A glass code disc, 56 mm across and 1 mm thick with a 14.5 mm hole, has to be carried on a motor's shaft so that its height and angle can be set while the sensor is running, then locked. The shaft's end is a stub 7.98 mm across and 13.5 long; its root is zero. The disc's front face belongs at 2.5 mm. A circuit board covers 6.5 to 8.1 mm, with a 16 mm opening round the shaft, and the cover's roof is at 15.5 mm. Tools reach in only from behind the board. Speeds go to 3,000 rpm and temperatures from 20 to 100 °C; the only load is the disc's inertia. Make 6,000 a year.

Since the lock must be reached from behind the board, the hub gets a long neck: 14 mm across, through the 16 mm opening, ending at 13.85 mm. Two M3 set screws at right angles sit at 11.5 mm, above the board. Until they are tightened, the 8 mm bore slides and turns on the stub with 0.02 mm of play.

It is turned from free-cutting brass. Bore and disc seat are cut in one chucking, so the disc runs square to the shaft.

The glass lies on a narrow land, 18 mm across, on a 24 mm flange. Round the land the flange is 0.15 mm lower and holds a bed of elastic adhesive. Over 80 °C the brass outgrows the glass by about 0.02 mm across the flange, which a stiff glue would pass on as stress. The neck stays 0.25 mm clear of the glass all round, so the disc can be centred by its tracks while the adhesive is wet.

The model, in CadQuery:

```python
"""Encoder hub. It slides and turns on the stub. Its neck stands above the board, where two set screws lock it once the disc's height and angle are set by the sensor's signals.

z = 0 is the hub's front face, which sits 0.85 mm behind the stub's root.
CODE_DISC_Z and HUB_SCREW_Z count from the motor's flange face, 153.5 mm in front of that root.
"""

import math
import cadquery as cq

LEAD_IN = 0.5
STUB_D = 8
CODE_DISC_Z = 156
ENCODER_HUB_D, ENCODER_HUB_L, ENCODER_FLANGE_D, ENCODER_FLANGE_T = 14, 13, 24, 1.5
DISC_LAND_D, DISC_BED = 18, 0.15  # the glass lies on the land, clear of the neck; round the land, a bed of elastic adhesive takes the brass's growth
HUB_SCREW_Z, HUB_SCREW_ANGLES = 165, (0, 90)


def bore(d, z0, z1):
    """A turned bore from its mouth at z0 to its far end at z1, with a lead-in at the mouth."""
    return [(d / 2 + LEAD_IN, z0), (d / 2, z0 + math.copysign(LEAD_IN, z1 - z0)), (d / 2, z1)]


DISC_SEAT = ENCODER_FLANGE_T + DISC_BED
ENCODER_HUB_Z = CODE_DISC_Z - DISC_SEAT
HUB_NECK = [(ENCODER_HUB_D / 2 - 0.3, ENCODER_HUB_L), (ENCODER_HUB_D / 2, ENCODER_HUB_L - 0.3), (ENCODER_HUB_D / 2, DISC_SEAT), (DISC_LAND_D / 2, DISC_SEAT), (DISC_LAND_D / 2 + 0.5, ENCODER_FLANGE_T),
            (ENCODER_FLANGE_D / 2, ENCODER_FLANGE_T), (ENCODER_FLANGE_D / 2, 0)]

hub = (
    cq.Workplane("XZ")
    .polyline([*bore(STUB_D, 0, ENCODER_HUB_L), *HUB_NECK])
    .close()
    .revolve(360, (0, 0, 0), (0, 1, 0))
)

screw_hole = (
    cq.Workplane("YZ", origin=(0, 0, HUB_SCREW_Z - ENCODER_HUB_Z))
    .circle(1.5)  # M3
    .extrude(ENCODER_HUB_D)
)
for a in HUB_SCREW_ANGLES:
    hub = hub.cut(screw_hole.rotate((0, 0, 0), (0, 0, 1), a))

result = hub
```
